Left half of the nose cover of a spraying helicopter, bonded to a right half on the middle plane. It keeps spray off battery and drive and slides off forwards by hand. x forward from the mast, y left, z up from the ground, in mm.

- Two posts end at (232, 102.9, 320) and (−194, 72.9, 416). Each carries a 6 mm pin, 11 mm long. Rubber grommets sit there in 10 mm holes, with a 2 mm flange between post and wall.
- To cover: battery, x 255–435, y to 29, z to 420; its leads, to z 460; motor, to z 445 at x 82–138; electronics, x 153–237, y to 64; a guide, x 70–78, to z 524.
- Keep clear: front leg, up to x 203 below z 296; the main gear, which turns about the mast with a radius of 101 mm, z 343–365; the turning rotor controls round the mast.
- Sun, chemicals, knocks. 100 a year.

At 100 a year a large, thin shell suits vacuum forming over a single tool. ASA sheet stands up to sun; 1.5 mm lets the shell spring over its pins by hand.

Splitting the cover on the middle plane lets each half leave its tool, with 3° of draft above and below the widest line. The formed skirt is trimmed off at the middle. The two edges then butt, with a 0.16 mm bond line. That bond is only as wide as the wall, so it is the part to watch.

The half is widest, 114 mm, near x = 80 and narrows to a blunt nose at x = 560. Its inner face meets the grommets at both posts. A router cuts the 10 mm holes and the edge. The lower edge runs just ahead of the leg at x = 206 to 208, then rises toward the rear. The top is cut away around the mast, which leaves the rotor controls free and lets the cover slide forwards.

The part in CadQuery (millimetres):

```python
"""Left canopy."""

import math
import cadquery as cq

TANK_W = 404
CANOPY_ROWS = [(-250, 76, 320, 510, 416), (-150, 78, 300, 522, 404), (-50, 103, 250, 538, 372), (30, 113, 220, 538, 352), (80, 114, 210, 533, 343), (160, 112, 206, 527, 333), (243, 105, 208, 509, 327),
               (337, 93, 216, 476, 323), (430, 73, 245, 433, 321), (502, 49, 275, 387, 320), (541, 27, 292, 351, 320), (555, 13, 305, 335, 320), (560, 3.5, 316, 324, 320)]  # x, half width, bottom, top, widest line
CANOPY_TRIM = [(206, 190), (208, 330, 20), (-15, 366, 300), (-238, 388, 6), (-242, 430, 40), (-228, 459, 14), (-150, 460, 300), (-80, 467, 150), (-20, 491, 200), (36, 520, 100), (74, 546)]
CANOPY_FULL, CANOPY_WALL, CANOPY_DRAFT, CANOPY_SKIRT, BOND_LINE = (2.3, 2.8), 1.5, 3, 4, 0.16
CANOPY_POSTS = {"Front post": (232, 320, 69), "Rear post": (-194, 416, 39)}  # x, z, length
GROMMET = dict(hole=10, bore=6, d=14, lip=11.6, flange=2)


def running_total(lengths):
    """Distances from the start to each end of a row of lengths."""
    marks = [0]
    for length in lengths:
        marks.append(marks[-1] + length)
    return marks


def span_at(marks, s):
    """Index of the span between marks that holds the distance s."""
    return min(sum(mark <= s for mark in marks) - 1, len(marks) - 2)


def outline(sketch, *corners):
    """A closed wire on a workplane through corners (x, y), or (x, y, radius) where one is rounded."""
    points = [cq.Vector(c[0], c[1]) for c in corners]
    ends = []
    for k, corner in enumerate(corners):
        p = points[k]
        back, on = (points[k - 1] - p).normalized(), (points[(k + 1) % len(points)] - p).normalized()
        r, half = corner[2] if len(corner) > 2 else 0, back.getAngle(on) / 2
        ends.append((p + back * (r / math.tan(half)), p + (back + on).normalized() * (r / math.sin(half) - r), p + on * (r / math.tan(half))) if r else (p,))
    sketch = sketch.moveTo(ends[0][0].x, ends[0][0].y)
    for here, after in zip(ends, ends[1:] + ends[:1]):
        if len(here) == 3:
            sketch = sketch.threePointArc((here[1].x, here[1].y), (here[2].x, here[2].y))
        if (after[0] - here[-1]).Length > 1e-6:
            sketch = sketch.lineTo(after[0].x, after[0].y)
    return sketch.close()


def canopy_rows(count=36):
    """Rows at even steps, on curves that pass through the given ones and never overshoot them."""
    rows = CANOPY_ROWS
    steps = [math.hypot(b[0] - a[0], 2 * max(abs(v - u) for u, v in zip(a[1:4], b[1:4]))) for a, b in zip(rows, rows[1:])]
    rates = [[(v - u) / h for u, v in zip(a, b)] for a, b, h in zip(rows, rows[1:], steps)]
    slopes = [rates[0], *([2 * p * q / (p + q) if p * q > 0 else 0 for p, q in zip(a, b)] for a, b in zip(rates, rates[1:])), rates[-1]]
    marks, out = running_total(steps), []
    for i in range(count):
        s = i * marks[-1] / (count - 1)
        k = span_at(marks, s)
        t, h = (s - marks[k]) / steps[k], steps[k]
        out.append([(1 + 2 * t) * (1 - t) ** 2 * a + t * (1 - t) ** 2 * h * p + t * t * (3 - 2 * t) * b + t * t * (t - 1) * h * q for a, b, p, q in zip(rows[k], rows[k + 1], slopes[k], slopes[k + 1])])
    return out


def canopy_section(x, half, bottom, top, widest, count=9):
    """Points of the left half's outline, from the keel over the widest line to the crown; it starts a skirt's width beyond the middle."""
    points = []
    for high, power in zip((bottom - widest, top - widest), CANOPY_FULL):
        lean = math.copysign(math.tan(math.radians(CANOPY_DRAFT)) * half, high)
        turns = [k * math.pi / 400 for k in range(201)]
        fine = [cq.Vector(x, (half + CANOPY_SKIRT) * (r := math.sin(t) ** (2 / power)) - CANOPY_SKIRT, widest + (high - lean * r) * abs(math.cos(t)) ** (2 / power)) for t in turns]
        run = running_total((b - a).Length for a, b in zip(fine, fine[1:]))
        spots = [(span_at(run, s), s) for s in (run[-1] * k / count for k in range(count + 1))]
        points.append([fine[i] + (fine[i + 1] - fine[i]) * ((s - run[i]) / (run[i + 1] - run[i])) for i, s in spots])
    return points[0] + points[1][-2::-1]


def canopy_body(inset):
    """The left half's outside as one solid, or with inset the room in it."""
    grid, wires = [canopy_section(*row) for row in canopy_rows()], []
    for i, row in enumerate(grid):
        before, after = grid[max(i - 1, 0)], grid[min(i + 1, len(grid) - 1)]
        normals = [(row[min(k + 1, len(row) - 1)] - row[max(k - 1, 0)]).cross(after[k] - before[k]).normalized() for k in range(len(row))]
        points = [p - n * inset for p, n in zip(row, normals)]
        points = [cq.Vector(p.x, -CANOPY_SKIRT if k in (0, len(row) - 1) else p.y, p.z) for k, p in enumerate(points)]
        if i == len(grid) - 1 or i == 0:
            points = [cq.Vector(row[0].x - inset, p.y, p.z) for p in points]
        wires.append(cq.Wire.assembleEdges([cq.Edge.makeSpline(points, parameters=list(range(len(points)))), cq.Edge.makeLine(points[-1], points[0])]))
    return cq.Workplane(obj=cq.Solid.makeLoft(wires))


def canopy_trim(sketch):
    """What stays of the formed shell, seen from the side."""
    far = CANOPY_ROWS[-1][0] + 20
    return outline(sketch, *CANOPY_TRIM, (far, CANOPY_TRIM[-1][1]), (far, CANOPY_TRIM[0][1]))


def make_left_canopy():
    trim = (
        canopy_trim(cq.Workplane("XZ", origin=(0, BOND_LINE / 2, 0)))
        .pushPoints([(x, z) for x, z, _ in CANOPY_POSTS.values()])
        .circle(GROMMET["hole"] / 2)
        .extrude(-TANK_W)
    )
    return canopy_body(0).intersect(trim).cut(canopy_body(CANOPY_WALL))


result = make_left_canopy()
```
